Two of these per machine, 80 a year, join a gantry's steel beam to its uprights. The part sits under the beam, which is 200 mm wide, and rests on an upright's seat plate of 250 x 200 mm, the long side along the beam.

Take the middle of that seat as datum. The beam ends 129 mm outboard of it. The seat has clear holes for eight M12 bolts, 100 mm either way along the beam and 24 and 72 mm either way across it. The bolts come from below and stand 13.4 mm above the seat. On one of the two uprights, two 10 mm dowels, at 100 mm either way on the centreline, stand up 14 mm. A cable grommet 86 mm in diameter hangs 2 mm below the beam's floor, 16.5 mm outboard.

Worst load: 2 kN down, and 6 kN across the beam at 175 mm above the seat when the gantry hits its stops.

It must weld to a steel beam and give an accurate bolted seat, so it is S235 plate, laser-cut. The seat is ground, and the holes are drilled, tapped and reamed, only after welding, because the weld heat pulls the plate out of flat.

The outline is 250 x 200 mm, matching the seat and the beam's width. Thickness is 15 mm: the bolts then have 13.4 mm of thread in the plate and stop short of the beam's wall, and the dowels find their 14 mm.

6 kN at 175 mm is 1050 N m. Shared over the bolt pattern, it puts about 3.3 kN on each outer bolt, which is light for M12.

The two 10 mm dowel holes go right through. A 90 mm hole, 16.5 mm outboard of the middle, clears the 86 mm grommet by 2 mm all round.

The model, in CadQuery:

```python
"""Beam foot."""

import cadquery as cq

PAD_T = 10
BED_X = 1110
TRIM_LIP = 3
TRIM_WALL = 2
BLOCK_H = 40
Y_SEAT_X = BED_X + PAD_T
SIDE_X = Y_SEAT_X + BLOCK_H
SIDE_T = 19
SADDLE = (250, 200)
SADDLE_X = 1215
BEAM_FOOT_T = 15
SADDLE_BOLTS = [(x, y) for x in (-100, 100) for y in (-72, -24, 24, 72)]
SADDLE_DOWELS = [(-100, 0), (100, 0)]
SADDLE_DOWEL = (10, 24)
COLUMN_TUBE = (120, 105, 5, 8)
DUCT_D = 80
COLUMN_X = SIDE_X + SIDE_T + COLUMN_TUBE[1] / 2

t = BEAM_FOOT_T
bolt = 12

plate = (
    cq.Workplane("XY")
    .box(*SADDLE, t, centered=(True, True, False))
    .faces(">Z")
    .workplane(origin=(0, 0, t))
    .pushPoints(SADDLE_BOLTS)
    .hole(bolt)
    .pushPoints(SADDLE_DOWELS)
    .hole(SADDLE_DOWEL[0])
    .pushPoints([(COLUMN_X - SADDLE_X, 0)])
    .hole(DUCT_D + 2 * (TRIM_LIP + TRIM_WALL))  # clears the grommet in the beam's floor
)

result = plate
```
